One port of a high vacuum gate valve, which also gives the gate something to seal on. The datum is the outer face of the 3 mm case wall that carries it.

- Outward it meets an ISO-F 63 flange: 130 mm outside, four M8 screws on a 110 mm circle at 45° to the case, and a 70 mm centring ring that needs a 4.5 mm deep recess.
- The case wall is 101.6 mm wide and lies behind all four screw positions. Its hole is 78.7 mm.
- Inward, a flat gate of 77 mm carries an O-ring, 65 mm bore and 3.5 mm cord. It closes against a plane 3.5 mm inside the datum, with up to 1.4 kN.
- Clear passage at least 63 mm.
- The joint to the wall is sealed on the vacuum side, and no bead may reach the gate.
- 1e-8 mbar, 150 °C. 400 a year.

Putting port and seat in one turned piece of stainless 304 backs the seat with a 12.7 mm thick flange instead of a 3 mm wall that moves when welded. The seat is left with stock, then faced and lapped after welding.

The seat is a ring of 74 mm outside diameter round the 63.5 mm bore. With 0.3 mm chamfers its flat runs from 64.1 to 73.4 mm, which covers the O-ring's 65 to 72 mm. It stands 0.5 mm above the wall's inner face, so the gate touches the seat and not the wall.

Round it, a 78.5 mm spigot enters the wall's hole and stops 1 mm below the inner face. That leaves a trough outside the seat, where the seal weld lies clear of the gate.

The wall blocks the back of the screw holes, so nuts can't be used. The four M8 holes are tapped through the flange's thickness.

The part in CadQuery (millimetres):

```python
"""Seat flange."""

import cadquery as cq

FLANGE_D, FLANGE_T, FLANGE_EDGE, BORE = 130, 12.7, 0.8, 63.5
RECESS_D, RECESS_H = 70, 4.5  # takes the ISO 63 centring ring
PORT_PCD, PORT_THREAD = 110, 8
SEAT_D, SEAT_PROUD, SEAT_SPIGOT_D = 74, 0.5, 78.5
EDGE = 0.5
BEAD = 1  # room for an inside weld, below the faces that run or seal
WALL = 3
PIN_EDGE = 0.3

seat = -WALL - SEAT_PROUD

# ends short of the wall's inner face: the seal weld lies on this ledge
spigot = cq.Workplane("XY").circle(SEAT_SPIGOT_D / 2).extrude(BEAD - WALL)

result = (
    cq.Workplane("XY")
    .circle(FLANGE_D / 2)
    .extrude(FLANGE_T)
    .edges("%CIRCLE")
    .chamfer(FLANGE_EDGE)
    .union(spigot)
    .union(cq.Workplane("XY").circle(SEAT_D / 2).extrude(seat))
    .faces(">Z")
    .workplane(origin=(0, 0, FLANGE_T))
    .cboreHole(BORE, RECESS_D, RECESS_H)
    .faces(">Z")
    .workplane(origin=(0, 0, FLANGE_T))
    .polarArray(PORT_PCD / 2, 45, 360, 4)
    .cskHole(PORT_THREAD, PORT_THREAD + EDGE, 90)
    .faces("<Z")
    .edges()
    .chamfer(PIN_EDGE)
)
```
